Fixed axle of a road wheel in the rubber track of a 60 kg robot. Ten per robot, 2,000 a year.

Distances in mm from the inner side plate's face:
- The axle spans from that face (0) to a hanger's face at 99. Both have a 6.6 hole on the axis and are 5 thick.
- Two 6000 bearings (10 × 26 × 8, inner ring 15.1 across) lie at 40 to 48 and 66 to 74.
- Sleeves with a 10.1 bore fill 0 to 40 and 74 to 99. They must clamp the inner rings.
- Load: take half the robot's weight, 294 N, on one wheel when it climbs a clamp.
- The wheel turns and the axle stands still, in grit and rain.

The wheel turns on its bearings, so the axle needs no hard surface. Stainless 303 turns easily and stands the weather.

I start from 14 mm bright bar and leave the middle 18 mm as drawn. That is the shoulder between the two bearings, and it stays inside their 15.1 mm inner rings. Both ends are turned to 9.97 mm, so bearings and sleeves slide on.

The axle is 98.4 mm long in a gap of 99, so it ends 0.3 mm short at each side. The end screws then squeeze plates, sleeves, inner rings and shoulder into one stack. An axle of full length would take the clamping itself and leave the rings loose. Each end has an M6 thread 13 mm deep.

With 294 N shared by the bearings, the moment at the inner one is 5.5 N m. That makes 56 MPa in the 9.97 mm section, against a yield of about 240.

The model, in FreeCAD:

```python
"""Road axle."""

import FreeCAD as App
import Part
from FreeCAD import Vector

LEAD_IN = 0.5
SLIP = 0.03
AXLE_TAP = 13
TUB_X = 198
PLATE = 5
INNER_X, OUTER_X = TUB_X + PLATE, 297  # the faces between which the wheels run
SPAN = OUTER_X - INNER_X
TRACK_X = 260
WHEEL_WIDTH = 60
WHEEL_DISH = 13
WHEEL_X = TRACK_X - WHEEL_WIDTH / 2
AXLE_SHORT, COLLAR = 0.3, 4  # an axle ends short, so that its screws clamp sleeves and inner rings; shoulders and sleeves are so much wider than the bore
BEARINGS = {6000: (10, 26, 8, 15.1), 6001: (12, 28, 8, 17.1), 6202: (15, 35, 11, 21.4), 6004: (20, 42, 12, 27), 6900: (10, 22, 6, 13.8), 6902: (15, 28, 7, 19.2)}  # bore, outside, width, inner ring


WHEEL_START, WHEEL_END = WHEEL_X - INNER_X + WHEEL_DISH, WHEEL_X - INNER_X + WHEEL_WIDTH - WHEEL_DISH  # from the inner plate to the outer faces of a wheel's bearings


def make_road_axle():
    bore, _, width, _ = BEARINGS[6000]
    end = SPAN + PLATE - AXLE_SHORT
    seat = (bore - SLIP) / 2
    shoulder = (bore + COLLAR) / 2
    low, high = WHEEL_START + width, WHEEL_END - width

    # Half the section, (radius, z). Outer corners are chamfered.
    section = [
        (0, AXLE_SHORT),
        (seat - LEAD_IN, AXLE_SHORT),
        (seat, AXLE_SHORT + LEAD_IN),
        (seat, low),
        (shoulder - LEAD_IN, low),
        (shoulder, low + LEAD_IN),
        (shoulder, high - LEAD_IN),
        (shoulder - LEAD_IN, high),
        (seat, high),
        (seat, end - LEAD_IN),
        (seat - LEAD_IN, end),
        (0, end),
    ]
    points = [Vector(r, 0, z) for r, z in section]
    face = Part.Face(Part.makePolygon(points + points[:1]))
    axle = face.revolve(Vector(0, 0, 0), Vector(0, 0, 1), 360)

    holes = [
        Part.makeCylinder(6 / 2, AXLE_TAP, Vector(0, 0, AXLE_SHORT)),
        Part.makeCylinder(6 / 2, AXLE_TAP, Vector(0, 0, end - AXLE_TAP)),
    ]
    return axle.cut(holes)


result = make_road_axle()
Part.show(result)
```
